- **Job:** the swinging carrying handle of a small brass teapot, held from above by one hand.
- **Datum:** the middle of the pivot axis, which runs in line with the spout.
- **Pivots:** two fixed studs, 4.2 mm in diameter, ending 51.8 mm from the datum. Shoulders of 5.5 mm face outward at 45.6 mm.
- **Around the pivots:** 11 mm below the axis, the pot's neck reaches 44 mm out, and on one side the spout begins at about 54 mm.
- **Below the hand:** a lid 80 mm across, with a 15 mm knob whose top is 36.6 mm above the axis. Leave 15 mm for fingers.
- **Height limit:** 75 mm above the axis.
- **Motion:** folds at least 90° to either side.
- **Load:** 45 N upward at the top, without a lasting bend.
- **Fitting:** the pot is already polished and aged, so no heat. The spout blocks hammering at the stud ends. It must not come off in normal handling.
- **Quantity:** 1,500 a year, in aged brass.

With no heat and no heads on the studs, the handle has to hold itself on. I cast it by lost wax in CC754S brass with each leg 9° open at the knee, which moves the eyes about 6 mm out and past the stud ends. It goes on folded to one side, because upright the lower tip of the open eye, 57 mm out, would strike the spout. The legs are then pressed in cold over a block. Afterwards they would have to spread 5.2 mm to come free.

The eyes are 3.4 mm thick to fit between neck and spout, and leave 0.5 mm to each shoulder. They are drilled 4.6 mm for a loose, dry bearing.

The crown's centre line stands 57.5 mm above the axis, which leaves about 18 mm over the knob. There the bar is 7.5 by 4.8 mm with rounded corners: 22.5 N × 47.8 mm / 24.0 mm³ = 45 MPa, about half the yield I expect. Bending fades toward the eyes, so the legs thin to 5 by 2.8 mm.

The part in FreeCAD (millimetres):

```python
"""Bail. A shouldered arch with a gourd-shaped eye at each end. It goes over the studs open; then its legs are pressed in over a block. Drawn as fitted; spread = 9 opens the legs for casting."""

import math

import FreeCAD as App
import Part
from FreeCAD import Vector

EYE_X, EYE_T, EYE_ROUND = 47.8, 3.4, 0.7
EYE_D, EYE_HOLE = 12, 4.6
TIP_D, TIP_DROP, WAIST_R = 7, 7.5, 1.5
CROWN_Z, KNEE = 57.5, (43, 39)
ARCH = [(EYE_X, 4), (47, 18), (45.5, 30), KNEE, (37.5, 44), (30, 47.5), (20, 52), (10, 56.3), (0, CROWN_Z)]  # centre line
BAR, SHANK = (7.5, 4.8, 1.8), (5, 2.8, 1.1)  # width, thickness and corner radius, over the crown and at the eyes


def arch(spread):
    """The middle of the right eye and the centre line from there to the crown, with the leg so many degrees open."""
    points = [Vector(x, 0, z) for x, z in [(EYE_X, 0), *ARCH]]
    knee = Vector(KNEE[0], 0, KNEE[1])
    turn = App.Rotation(Vector(0, 1, 0), -spread)
    return [knee + turn.multVec(point - knee) if point.z < knee.z else point for point in points]


def rounded_rectangle(width, thickness, radius):
    x, y = width / 2 - radius, thickness / 2 - radius
    arcs = [
        Part.makeCircle(radius, Vector(cx, cy, 0), Vector(0, 0, 1), angle, angle + 90)
        for cx, cy, angle in ((x, y, 0), (-x, y, 90), (-x, -y, 180), (x, -y, 270))
    ]
    edges = []
    for arc, following in zip(arcs, arcs[1:] + arcs[:1]):
        start = arc.valueAt(arc.LastParameter)
        end = following.valueAt(following.FirstParameter)
        edges += [arc, Part.makeLine(start, end)]
    return Part.Wire(edges)


spread = 0
drilled = True

pivot, *half = arch(spread)

# the two circles of the eye meet at the waist
waist_z = -((EYE_D / 2) ** 2 - (TIP_D / 2) ** 2 + TIP_DROP**2) / (2 * TIP_DROP)
waist_y = math.sqrt((EYE_D / 2) ** 2 - waist_z**2)
right = Vector(-EYE_T / 2, waist_y, waist_z)
left = Vector(-EYE_T / 2, -waist_y, waist_z)
outline = Part.Wire([
    Part.Arc(right, Vector(-EYE_T / 2, 0, EYE_D / 2), left).toShape(),
    Part.Arc(left, Vector(-EYE_T / 2, 0, -TIP_DROP - TIP_D / 2), right).toShape(),
])
eye = Part.Face(outline).extrude(Vector(EYE_T, 0, 0))
eye = eye.makeFillet(WAIST_R, [edge for edge in eye.Edges if isinstance(edge.Curve, Part.Line)])
flats = [face for face in eye.Faces if isinstance(face.Surface, Part.Plane)]
eye = eye.makeFillet(EYE_ROUND, [edge for face in flats for edge in face.Edges])
if drilled:
    eye = eye.cut(Part.makeCylinder(EYE_HOLE / 2, 2 * EYE_T, Vector(-EYE_T, 0, 0), Vector(1, 0, 0)))
right_eye = eye.rotated(Vector(0, 0, 0), Vector(0, 1, 0), -spread).translated(pivot)
left_eye = eye.rotated(Vector(0, 0, 0), Vector(0, 1, 0), spread).translated(Vector(-pivot.x, 0, pivot.z))

lean, rise = math.sin(math.radians(spread)), math.cos(math.radians(spread))
curve = Part.BSplineCurve()
curve.interpolate(
    Points=[*half, *[Vector(-p.x, 0, p.z) for p in half[-2::-1]]],
    InitialTangent=Vector(-lean, 0, rise),
    FinalTangent=Vector(-lean, 0, -rise),
)
path = curve.toShape()
sections = []
for at, (width, thickness, radius) in ((0, SHANK), (0.25, BAR), (0.5, BAR), (0.75, BAR), (1, SHANK)):
    parameter = path.getParameterByLength(at * path.Length)
    tangent = path.tangentAt(parameter)
    across = Vector(0, 1, 0)
    section = rounded_rectangle(width, thickness, radius)
    section.Placement = App.Placement(
        path.valueAt(parameter), App.Rotation(across, tangent.cross(across), tangent)
    )
    sections.append(section)
bar = Part.Wire([path]).makePipeShell(sections, True, False)

result = right_eye.fuse([left_eye, bar])
Part.show(result)
```
